This panel closes the back of a ward robot's base and holds its charging gear. 1,000 a year.

Datum: the floor below the middle of the axle.
- **Side covers:** edges 58.2 mm either side, with lips that reach 3 mm inward, 1.35 mm under the skin. The cover above starts at 145.4 mm and has the same lip. The skirt's edge is at 56 mm.
- **Skin to continue:** 184 mm behind the axle in the middle and 177 mm at the sides, curving in to about 161 mm at the top.
- **Brackets:** steel faces 166 mm behind the axle, with screws 37 mm either side at heights of 80 and 110 mm.
- **Dock:** meets two contact plates, 32 × 14 × 1.5 mm, 21 mm either side at height 93 mm. Each has two M3 studs 18 mm apart.
- **Above them,** at 116 mm: charge socket (8 mm thread), infrared receiver (10 mm) and power switch (12 mm, standing out 2.5 mm), 21 mm apart.

The contacts must touch the dock before anything else does.

The dock decides this shape: contacts, socket and switch want flat seats, while the skin is curved. An ABS moulding with a 2.5 mm wall gives both.

Two flat pads grow out of the skin. The upper one, 182 mm behind the axle, takes socket, receiver and switch. The lower one stands at 186 mm and carries the contacts. Their faces come to 187.5 mm, 3 mm beyond the switch at 184.5 mm, so the dock can't press it. The pads' sides slope by 5°.

Both pads are hollow behind, which keeps the wall even and lets the nuts bear on flat plastic.

Four bosses, 6 mm across at their ends, reach forward to the brackets and take tapping screws from inside, so no screw shows. Along both sides and the top the wall is thinned to its outer 1.1 mm, and the neighbours' lips lie behind it. Everything draws backward, including all seven holes.

The model, in CadQuery:

```python
"""Tail panel.

The flanks are the side covers, and the liner is the cover above. The nose is the panel at the base's front, with its top at the same height.
The column stands on the base, and the head turns on it about the pan axis.
"""

import math
import cadquery as cq

WHEEL_D = 165
AXLE_Z = WHEEL_D / 2
PAN_Y = 30
WALL, SEAM, DRAFT, CORE_DRAFT = 2.5, 0.4, 1.5, 0.6
LAP = 3
REBATE_IN = 1.1
SKIRT_Z, NOSE_Z, WAIST_Z = 56, 145, 250  # lower edge, the nose's top, the seam round the column
FLANK_X = 58
HULL = [(-58, 146, 177, 181, 2.8), (0, 151, 184, 181, 2.8), (58, 146, 177, 181, 2.8), (76, 140, 168, 181, 2.75), (100, 124, 149, 180.5, 2.6), (128, 107, 122, 179, 2.4),
        (152, 98.5, 102, 178.5, 2.15), (172, 95, 92.5, 177.5, 2.08), (200, 89, 86, 172, 2), (230, 65, 63, 149, 2), (255, 10, 10, 92, 2)]
FLARE = 84  # reach of the blend between base and column
FRAME_TOP = 271
PORT_Y, PORT_Z, PORT_SIZE = 182, 110, (92, 42)  # the tail's flat panel
DOCK_Y, DOCK_SIZE = 186, (82, 22)  # the pad on it that puts the contacts ahead of switch and socket
CONTACT_X = 21
CONTACT_Z = 93
CONTACT_STUDS = 18
SWITCH_X, SWITCH_Z = 21, 116  # charge socket and power switch, with the dock receiver between them
COLUMN = [(200, 89.5, -32, 87), (250, 88.3, -30.8, 85.8), (300, 87.2, -29.6, 84.6), (360, 86.5, -29, 85), (430, 86.5, -29, 87), (490, 87.5, -29, 90), (525, 91, -29.5, 93),
          (555, 98, -30, 96), (580, 104, -30.5, 99), (600, 106.5, -30.5, 100), (650, 106.5, -30.5, 100)]
COLUMN_N = 2.6
PARTING_Z, PARTING_LEAN = 615, 4  # the widest line meets the pan axis here, and leans back
RING_POINTS = 64
CLEAR = {3: 3.4, 4: 4.5, 5: 5.5, 6: 6.6}  # clearance holes
PILOT = {2.2: 1.7, 2.9: 2.3, 3.5: 2.8}  # pilot holes for tapping screws
PANEL_YS, PANEL_SCREW_X, PANEL_SCREW_ZS = (-134, 166), 37, (80, 110)  # where the bosses of nose and tail end
FAR = 400  # beyond any face of a piece
SIDES = (-1, 1)


def tan(degrees):
    return math.tan(math.radians(degrees))


def boss(at, way, length, d, hole):
    """A cored screw boss, from its free end toward the wall that it stands on."""
    draft = length * tan(CORE_DRAFT)
    core = cq.Solid.makeCone(hole / 2, hole / 2 - draft, length, at, way)
    return cq.Solid.makeCone(d / 2, d / 2 + draft, length, at, way).cut(core)


def between(rows, at):
    """The row at this first value, on curves that pass through the rows and never overshoot them."""
    k = min(max(sum(row[0] <= at for row in rows) - 1, 0), len(rows) - 2)
    before, a, b, after = rows[max(k - 1, 0)], rows[k], rows[k + 1], rows[min(k + 2, len(rows) - 1)]
    step = b[0] - a[0]
    t, values = min(max((at - a[0]) / step, 0), 1), []
    for i in range(1, len(a)):
        rate = (b[i] - a[i]) / step
        rates = [(q[i] - p[i]) / (q[0] - p[0]) if q is not p else rate for p, q in ((before, a), (b, after))]
        start, end = (2 * rate * r / (rate + r) if rate * r > 0 else 0 for r in rates)
        values.append((1 + 2 * t) * (1 - t) ** 2 * a[i] + t * t * (3 - 2 * t) * b[i] + t * (1 - t) * step * ((1 - t) * start - t * end))
    return values


def closed_curve(points):
    return cq.Wire.assembleEdges([cq.Edge.makeSpline(points, periodic=True, parameters=list(range(len(points) + 1)))])


def lofted(rings, wall=0.0):
    """The smooth solid through rings of points; with wall, the room that far inside it. Its ends stay flat."""
    sections = []
    for i, ring in enumerate(rings):
        below, above = rings[max(i - 1, 0)], rings[min(i + 1, len(rings) - 1)]
        moves = [(ring[(j + 1) % len(ring)] - ring[j - 1]).cross(above[j] - below[j]).normalized() * -wall for j in range(len(ring))]
        if i in (0, len(rings) - 1):
            up = (ring[len(ring) // 3] - ring[0]).cross(ring[-len(ring) // 3] - ring[0]).normalized()
            rise = sum(move.dot(up) for move in moves) / len(moves)
            moves = [move + up * (rise - move.dot(up)) for move in moves]
        sections.append(closed_curve([point + move for point, move in zip(ring, moves)]))
    return cq.Solid.makeLoft(sections)


def blend(a, b, reach):
    """The nearer of two distances, with a fillet where they meet."""
    return min(a, b) - max(reach - abs(a - b), 0) ** 3 / (6 * reach ** 2)


def parting_y(z):
    return PAN_Y + (z - PARTING_Z) * tan(PARTING_LEAN)


def off_column(x, y, z):
    """How far a point lies outside the column's sections."""
    half, front, back = between(COLUMN, z)
    off = y - parting_y(z)
    size = ((abs(x) / half) ** COLUMN_N + (off / ((back if off > 0 else front) - parting_y(z))) ** COLUMN_N) ** (1 / COLUMN_N)
    return math.hypot(x, off) * (1 - 1 / size)


def off_base(x, y, z):
    """The same for the base: the hull's sections, flared into the column."""
    ahead, behind, top, n = between(HULL, abs(x))
    along = (abs(y) + (z - SKIRT_Z) * tan(DRAFT)) / (ahead if y < 0 else behind)
    hull = ((along ** n + (max(z - AXLE_Z, 0) / (top - AXLE_Z)) ** n) ** (1 / n) - 1) * (top - AXLE_Z)
    return blend(hull, off_column(x, y, z), FLARE)


def on_skin(off, start, turn, rise):
    """Where a ray from inside meets a skin; turn counts from the back, rise from the level."""
    way = (math.sin(turn) * math.cos(rise), math.cos(turn) * math.cos(rise), math.sin(rise))
    near, far = 1, 320
    for _ in range(18):
        mid = (near + far) / 2
        near, far = (mid, far) if off(*(s + w * mid for s, w in zip(start, way))) < 0 else (near, mid)
    return cq.Vector(*start) + cq.Vector(*way) * near


def rings_of(lines):
    """Whole rings from the lines that run up the right half."""
    return [[cq.Vector(-p.x, p.y, p.z) for p in half[:-1]] + list(half[:0:-1]) for half in zip(*lines)]


HALF_TURNS = [2 * math.pi * k / RING_POINTS for k in range(RING_POINTS // 2 + 1)]


def base_rings(low=SKIRT_Z - 22, high=FRAME_TOP + 14, count=32):
    lines, mid = [], parting_y(WAIST_Z)
    for turn in HALF_TURNS:
        turn += 0.15 * math.sin(2 * turn)  # closer together over the wheels
        top = on_skin(off_base, (0, mid, high), turn, 0)
        steepest = math.atan2(high - low, math.hypot(top.x, top.y - mid))
        rises = [steepest * math.sin(1.2 * k / (count - 1)) / math.sin(1.2) for k in range(count - 1)]  # and up the column
        lines.append([*(on_skin(off_base, (0, mid, low), turn, rise) for rise in rises), top])
    return rings_of(lines)


BASE_RINGS = base_rings()


def base_skin(wall=0.0):
    return cq.Workplane(obj=lofted(BASE_RINGS, wall))


FLANK_SEAM = FLANK_X + SEAM / 2
FLANK_LAP = FLANK_SEAM - LAP - SEAM / 2  # where the rebates for the flanks' lips begin


def end_panel():
    """What the tail takes of the base, between the flanks."""
    return cq.Workplane(origin=(0, 0, SKIRT_Z)).box(2 * FLANK_X - SEAM, FAR, NOSE_Z - SKIRT_Z, centered=(True, False, False))


def panel_rebate():
    """For the lips of both flanks and of the liner."""
    inside = cq.Workplane().box(2 * FLANK_LAP, 2 * FAR, NOSE_Z - LAP, centered=(True, True, False))
    lips = (
        cq.Workplane(origin=(0, 0, SKIRT_Z - 1))
        .box(2 * FAR, 2 * FAR, NOSE_Z - SKIRT_Z + 2, centered=(True, True, False))
        .cut(inside)
    )
    return base_skin(REBATE_IN).intersect(lips)


PANEL_SCREWS = [(side * PANEL_SCREW_X, z) for side in SIDES for z in PANEL_SCREW_ZS]


def port_pad(y, z, size, corner, wall):
    """A drafted pad from a rounded rectangle that faces back."""
    outline = cq.Sketch().rect(size[0] - 2 * wall, size[1] - 2 * wall).vertices().fillet(corner - wall)
    return cq.Workplane("XZ", origin=(0, y - wall, z)).placeSketch(outline).extrude(36, taper=-5)


def port_pads(wall=0.0):
    return port_pad(PORT_Y, PORT_Z, PORT_SIZE, 8, wall).union(port_pad(DOCK_Y, CONTACT_Z, DOCK_SIZE, 5, wall))


CONTACT_HOLES = [(side * CONTACT_X + end * CONTACT_STUDS / 2, CONTACT_Z) for side in SIDES for end in SIDES]

room = base_skin(WALL).union(port_pads(WALL))
for x, z in PANEL_SCREWS:
    room = room.cut(boss(cq.Vector(x, PANEL_YS[1], z), cq.Vector(0, 1, 0), 25, 6, PILOT[2.9]))

holes = cq.Workplane("XZ", origin=(0, DOCK_Y, 0)).pushPoints(CONTACT_HOLES).circle(CLEAR[3] / 2)
for x, d in ((-SWITCH_X, 8.1), (0, 10), (SWITCH_X, 12.1)):  # charge socket, dock receiver, power switch
    holes = holes.pushPoints([(x, SWITCH_Z)]).circle(d / 2)
holes = holes.extrude(DOCK_Y - PORT_Y + WALL)

tail = (
    base_skin()
    .union(port_pads())
    .intersect(end_panel())
    .cut(panel_rebate())
    .cut(room)
    .cut(holes)
)

result = tail
```
